- The bending part of a robot's wrist; it holds the drive that turns the tool.
- Datum: where bending and turning axes cross; x forward, y along the bending axis.
- It swings between fork cheeks 80 mm apart; the fork closes 76 behind the datum.
- Bending reducer's output at y -23: 47 mm pilot, eight M3 on a 34 circle. Its 62 mm body reaches in from the side.
- Trunnion at y 29: 42 mm spigot, 60 flange, six M3 on a 51 circle.
- Turning reducer at x 57: 44 mm pilot, 76 rim, eight M3 on a 69 circle.
- Two mitre gears, 26.4 across, meet at the datum with backs at 24. The forward one enters from the front with its bearing, 30 × 7 at x 29, which no tool can press.
- Zero of both axes: a gauge blade lies in 3 mm slots at z 0 on the reducer's side, in fork, body and tool flange.
- Bending torque 19 N m steady, 43 peak. Spatter.
- 300 a year; low mass wanted.

Three bores meet in a closed, rounded shape at the end of a long arm, so the body is a light A356 sand casting, cored along both axes and then bored.

It is 76 mm wide, which leaves 2 mm to each cheek and matches the turning reducer's rim. The back is rounded to 38 mm about the bending axis, so it clears the fork at every angle.

On the near side a 64 mm recess takes the reducer's body. A 6 mm floor behind it is clamped to the output by screws put in from the gear room. At peak, 43 N m over eight screws at 17 mm radius is 316 N each, held by friction. The far side has a 42 mm bore for the trunnion, wide enough for the gears.

At the front the pilot steps down to a 30.02 mm bearing seat, a slip fit with retaining compound. A 27 mm bore beyond lets the gear pass.

The model, in build123d:

```python
"""Wrist body."""

import math
from bisect import bisect
from functools import cache
from itertools import accumulate
from typing import NamedTuple
from build123d import *

def near(y, x=0, z=0):
    return Plane((x, y, z), (1, 0, 0), (0, -1, 0))


def far(y, x=0, z=0):
    return Plane((x, y, z), (1, 0, 0), (0, 1, 0))


def front(x, y=0, z=0):
    return Plane((x, y, z), (0, 1, 0), (1, 0, 0))


def polar(r, angle):
    return r * math.cos(math.radians(angle)), r * math.sin(math.radians(angle))


def circle_of(count, across):
    """A screw circle that straddles the axes."""
    return [polar(across / 2, 360 * (k + 0.5) / count) for k in range(count)]


PITCH = {3: 0.5, 4: 0.7, 5: 0.8, 6: 1, 8: 1.25, 10: 1.5, 12: 1.5}  # M12 is fine, for glands and fittings
TAP_DRILL = {3: 2.5, 4: 3.3, 5: 4.2, 6: 5, 8: 6.8, 10: 8.5, 12: 10.5}
CLEAR = {3: 3.4, 4: 4.5, 5: 5.5, 6: 6.6, 8: 9, 10: 11, 12: 13.5}
LEAD = 0.5  # lead-in chamfer
RING_LEAD, RING_ANGLE = 2, 20  # lead-in where an O-ring enters, to ISO 3601-2
ZERO_SLOT = 3
STOCK = 2.5  # machining stock on castings
POINT = 140  # drill point


class Holes(NamedTuple):
    """Equal holes that go in against the face's normal."""
    face: Plane
    spots: list
    d: float
    depth: float
    tapped: bool = False
    through: bool = True
    sink: tuple = ()  # counterbore: diameter, depth; countersink: diameter alone
    reamed: bool = False

    @property
    def drill(self):
        return TAP_DRILL[self.d] if self.tapped else self.d

    @property
    def drilled(self):
        """How far the drill's full diameter goes."""
        return self.depth + (0.5 if self.through else 3 * PITCH[self.d] if self.tapped else 0)

    def seats(self, above=0):
        """The places of screws that bear so far above the face, or in the counterbore."""
        sunk = self.sink[1] if len(self.sink) == 2 else 0
        return [self.face.location * Pos(u, v, above - sunk) for u, v in self.spots]

    def threads(self):
        return [{"male": False, "d": self.d, "pitch": PITCH[self.d], "from": list(s.position), "to": list((s * Pos(0, 0, -self.depth)).position)} for s in self.seats()]


def tapped(face, spots, m, depth, through=False):
    return Holes(face, spots, m, depth, True, through)


def clearance(face, spots, m, depth, sink=()):
    return Holes(face, spots, CLEAR[m], depth, sink=sink)


class Bore(NamedTuple):
    """A seat with a lead-in, sunk from the face."""
    face: Plane
    d: float
    depth: float
    ringed: bool = False

    @property
    def lead(self):
        """Width and depth of the lead-in."""
        return (RING_LEAD * math.tan(math.radians(RING_ANGLE)), RING_LEAD) if self.ringed else (LEAD, LEAD)


class Wave(NamedTuple):
    rim: float
    body: float
    output: float
    pilot: float
    case_circle: float
    output_circle: float
    screw: int
    grams: float

    @property
    def case_spots(self):
        return circle_of(8, self.case_circle)

    @property
    def output_spots(self):
        return circle_of(8, self.output_circle)


WAVE_17 = Wave(76, 62, 47, 44, 69, 34, 3, 560)
WAVE_BODY = 27
CHEEK_FLOOR = 50
WRIST_R = 38
WRIST_FACE = 57
WRIST_ROWS = [(-WRIST_R, -38, 38, -38, 38, 6, 0), (4, -38, 38, -38, 38, 6, 0), (26, -38, 38, -41, 41, 3.2, 0), (45, -38, 38, -41, 41, 2.1, 0), (WRIST_FACE + 5, -38, 38, -39.5, 39.5, 2, 0)]
J5_OUTPUT, WRIST_SEAT, GEAR_ROOM, TRUNNION_SEAT, PINION_BEARING = WAVE_BODY - CHEEK_FLOOR, -17, 42, 29, 29
BEARING_6903 = (17, 30, 7)
J5_RECESS = Bore(near(-WRIST_R), 64, WRIST_R + J5_OUTPUT - 2)
J5_PILOT = Bore(near(J5_OUTPUT - 2), WAVE_17.output, 2)
J5_HOLES = clearance(near(J5_OUTPUT), WAVE_17.output_spots, 3, WRIST_SEAT - J5_OUTPUT + STOCK)
TRUNNION_RECESS = Bore(far(WRIST_R), 64, WRIST_R - TRUNNION_SEAT)
TRUNNION_PILOT = Bore(far(TRUNNION_SEAT), GEAR_ROOM, TRUNNION_SEAT - WRIST_SEAT)
TRUNNION_TAPS = tapped(TRUNNION_PILOT.face, circle_of(6, 51), 3, 7.5)
J6_PILOT = Bore(front(WRIST_FACE), WAVE_17.pilot, WRIST_FACE - PINION_BEARING - BEARING_6903[2] - 2)
SLIP = 0.02  # the rings that no tool can press are slid home, on retaining compound
PINION_SEAT = Bore(front(PINION_BEARING + BEARING_6903[2] + 2), BEARING_6903[1] + SLIP, BEARING_6903[2] + 2)
WRIST_ZERO = near(1 - WRIST_R, WRIST_FACE - 4), 14  # floor and length of the slot that sets the zero of bending (J5) and turning (J6)
J6_CASE_TAPS = tapped(J6_PILOT.face, WAVE_17.case_spots, 3, 7.5)


def shape(*corners):
    """A sketch through corners (u, v), or (u, v, radius) where they are rounded."""
    with BuildSketch(mode=Mode.PRIVATE) as s:
        Polygon(*[c[:2] for c in corners], align=None)
        for u, v, r in (c for c in corners if len(c) == 3):
            fillet(s.vertices().sort_by_distance((u, v, 0))[0], r)
    return s.sketch


def oblong(u0, u1, v0, v1, r=0):
    return shape(*[(u, v, r) if r else (u, v) for u, v in ((u0, v0), (u1, v0), (u1, v1), (u0, v1))])


def discs(d, *spots):
    with BuildSketch(mode=Mode.PRIVATE) as s:
        with Locations(*(spots or [(0, 0)])):
            Circle(d / 2)
    return s.sketch


def slots(length, width, *spots, angle=0):
    with BuildSketch(mode=Mode.PRIVATE) as s:
        with Locations(*(spots or [(0, 0)])):
            SlotOverall(length, width, angle)
    return s.sketch


def raised(face, sketch, height, taper=0, mode=Mode.ADD):
    """Extrudes a sketch from a face; a negative height goes into it."""
    return extrude(face.location * sketch, abs(height), face.z_dir * math.copysign(1, height), taper=taper, mode=mode)


def cut(face, sketch, height):
    raised(face, sketch, height, mode=Mode.SUBTRACT)


def spun(face, *profile, mode=Mode.ADD):
    """Revolves a profile of (radius, height) about the face's normal."""
    revolve(face.location * Plane.XZ.location * shape(*profile), Axis(face.origin, face.z_dir), mode=mode)


def drafted(sketch, y0, y1, taper=1.5, edge=0, parting=0):
    """A side view drawn both ways from the parting, with draft and rounded edges."""
    with BuildPart(mode=Mode.PRIVATE) as p:
        raised(near(parting), sketch, parting - y0, taper)
        raised(far(parting), sketch.mirror(Plane.XZ).faces()[0].moved(Location()), y1 - parting, taper)
        if edge:
            levels = p.faces().filter_by(Plane.XZ).sort_by(Axis.Y)
            fillet(levels[0].edges() + levels[-1].edges(), edge)
    return p.part


def ends_drafted(x0, x1, pull=Rot()):
    """Trims a casting's ends along X to faces that lean 1.5 degrees from the parting."""
    add(pull * drafted(oblong(x0, x1, -250, 250), -100, 100), mode=Mode.INTERSECT)


def bore(*seats):
    for s in seats:
        r, (wide, deep) = s.d / 2, s.lead
        spun(s.face, (0, -s.depth), (r, -s.depth), (r, -deep), (r + wide, 0), (0, 0), mode=Mode.SUBTRACT)


def drill(*patterns):
    cutters = []
    for h in patterns:
        tip = h.drill / 2 / math.tan(math.radians(POINT / 2))
        side = [(h.drill / 2, -h.drilled), (0, -h.drilled - tip)] if h.depth else [(0, -h.sink[1])]
        if h.tapped:
            side = [(h.d / 2, -h.drilled), (h.drill / 2, -h.drilled), side[1]] if h.through else [(h.d / 2, -h.depth), (h.drill / 2, -h.depth), *side]
        if len(h.sink) == 2:
            mouth = [(h.sink[0] / 2, 0.5), (h.sink[0] / 2, -h.sink[1])] + [(h.d / 2, -h.sink[1])] * bool(h.depth)
        elif h.sink:
            mouth = [(h.sink[0] / 2, 0.5), (h.sink[0] / 2, 0), (h.d / 2, (h.d - h.sink[0]) / 2)]
        else:
            mouth = [(h.d / 2, 0.5)]
        cutter = Solid.revolve((Plane.XZ * shape((0, 0.5), *mouth, *side)).face(), 360, Axis.Z)
        cutters += [h.face.location * Pos(u, v) * cutter for u, v in h.spots]
    add(cutters, mode=Mode.SUBTRACT)


def zero_slot(floor, length):
    cut(floor, slots(length, ZERO_SLOT), 6)


def section(x, y0, y1, z0, z1, n, mid, slope):
    """The outline across X at x: y0 to y1 wide at height mid, z0 to z1 high. n: 2 an ellipse, 6 nearly square."""
    y, half, edges = (y0 + y1) / 2, (y1 - y0) / 2, []
    for high, power in zip((z1 - mid, z0 - mid), n):
        lean = min(slope * abs(high), 0.6 * half)
        turns = [k * math.pi / 400 for k in range(401)]
        rise = [abs(math.sin(t)) ** (2 / power) if 0 < k < 400 else 0 for k, t in enumerate(turns)]
        fine = [Vector(x, y + (half - lean * r) * math.copysign(abs(math.cos(t)) ** (2 / power), math.cos(t)), mid + high * r) for t, r in zip(turns, rise)]
        run = [0, *accumulate((b - a).length for a, b in zip(fine, fine[1:]))]
        spots = [(bisect(run, s := run[-1] * k / 12) - 1, s) for k in range(1, 12)]
        points = [fine[0], *(fine[i] + (fine[i + 1] - fine[i]) * ((s - run[i]) / (run[i + 1] - run[i])) for i, s in spots), fine[-1]]
        ways = [Vector(0, -lean, way * high).normalized() * (run[-1] / 12) for way in (1, -1)]
        edges.append(Edge.make_spline(points, ways, parameters=list(range(13)), scale=False))
    return Wire(edges)


def even(rows, count=16):
    """Rows at even steps, on curves that pass through the given ones and never overshoot them."""
    flat = [(*r[:5], *(r[5] if isinstance(r[5], tuple) else (r[5], r[5])), r[6]) for r in rows]
    steps = [math.hypot(b[0] - a[0], max(abs(v - u) for u, v in zip(a[1:5], b[1:5]))) for a, b in zip(flat, flat[1:])]
    rates = [[(v - u) / h for u, v in zip(a, b)] for a, b, h in zip(flat, flat[1:], steps)]
    slopes = [rates[0], *([2 * p * q / (p + q) if p * q > 0 else 0 for p, q in zip(a, b)] for a, b in zip(rates, rates[1:])), rates[-1]]
    out = []
    for i in range(count):
        s, k = i * sum(steps) / (count - 1), 0
        while k < len(steps) - 1 and s > steps[k]:
            s, k = s - steps[k], k + 1
        t, h = s / steps[k], steps[k]
        r = [(1 + 2 * t) * (1 - t) ** 2 * a + t * (1 - t) ** 2 * h * p + t * t * (3 - 2 * t) * b + t * t * (t - 1) * h * q for a, b, p, q in zip(flat[k], flat[k + 1], slopes[k], slopes[k + 1])]
        out.append((*r[:5], (r[5], r[6]), r[7]))
    return out


def body(rows, at=Plane.XY, draft=1.5, barrel=0):
    """A smooth solid along X through rows (x, y0, y1, z0, z1, n, mid); barrel closes its start as a round of that radius about Y."""
    if barrel:
        x, y0, y1, z0, z1, n, mid = rows[0]
        rows = [(x + barrel * (1 - math.sqrt(1 - f * f)), y0, y1, z0 * f, z1 * f, n, mid) for f in (0.12, 0.2, 0.3, 0.4, 0.5, 0.6, 0.7, 0.8, 0.87, 0.93, 0.97, 0.99, 1)] + rows[1:]
    return Solid.make_loft([at * section(*r, math.tan(math.radians(draft))) for r in even(rows, 20 if barrel else 16)])


@cache
def wrist_skin():
    with BuildPart() as p:
        add(body(WRIST_ROWS, barrel=WRIST_R))
        ends_drafted(-60, WRIST_FACE + 3.5, pull=Rot(90, 0, 0))
    return p.part


@cache
def wrist_cores():
    with BuildPart() as p:
        wide = J5_RECESS.d / 2 - STOCK
        spun(far(0), (0, -WRIST_R - 20), (wide, -WRIST_R - 18), (wide, J5_OUTPUT - 2 - STOCK), (10, J5_OUTPUT - 2 - STOCK), (10, WRIST_SEAT + STOCK), (GEAR_ROOM / 2 - STOCK, WRIST_SEAT + STOCK),
             (GEAR_ROOM / 2 - STOCK, TRUNNION_SEAT + STOCK), (wide, TRUNNION_SEAT + STOCK), (wide, WRIST_R + 18), (0, WRIST_R + 20))
        step = PINION_SEAT.face.origin.X + STOCK
        spun(front(0), (0, 5), (11, 5), (11, step), (J6_PILOT.d / 2 - STOCK, step), (J6_PILOT.d / 2 - STOCK, WRIST_FACE + 24), (0, WRIST_FACE + 25))
    return (p.part,)


with BuildPart() as p:
    add(wrist_skin())
    add(wrist_cores(), mode=Mode.SUBTRACT)
    cut(front(WRIST_FACE), discs(3 * WRIST_R), 10)
    for seat in (J5_RECESS, TRUNNION_RECESS):
        cut(seat.face.offset(-seat.depth), discs(seat.d), seat.depth + 2)
    bore(J5_PILOT, TRUNNION_PILOT, J6_PILOT, PINION_SEAT)
    cut(front(PINION_BEARING), discs(BEARING_6903[1] - 3), -16)
    zero_slot(*WRIST_ZERO)
    drill(J5_HOLES, TRUNNION_TAPS, J6_CASE_TAPS)

result = p.part
```
